On the outlet side of a fan, the bearing tube ends in an open hole, 20 mm across, in the middle of the motor's base. Something has to close it against dust and damp once the rotor is fitted, and offer a face for the rating data. The base's rear face is flat to a diameter of 70 mm and lies 1 mm inside the fan's outlet plane, which nothing may pass. A window for the lead, 8 mm wide, cuts this face from a radius of 21 mm outward. The shaft's end stays 1.5 mm below that face. The air reaches 65 °C, and 50,000 fans are made a year.

A self-adhesive film does both jobs and needs no fastener. Polyester (PET) stands the damp and the 65 °C, and a plain disc is cut cheaply on a steel-rule die.

At 68 mm across it leaves 1 mm of the flat face all round, so a slightly crooked label still lies flat. It overlaps the 20 mm hole by 24 mm, or by 11 mm where the lead's window begins, which gives the adhesive plenty to hold and leaves room for print. It also covers most of that window.

The film is 0.2 mm thick, so it stays 0.8 mm inside the outlet plane. Nothing touches it from behind, as the shaft ends 1.5 mm away.

The part in FreeCAD (millimetres):

```python
"""Label."""

import FreeCAD as App
import Part
from FreeCAD import Vector

LABEL_D, LABEL_T = 68, 0.2

label = Part.makeCylinder(LABEL_D / 2, LABEL_T)

result = label
Part.show(result)
```
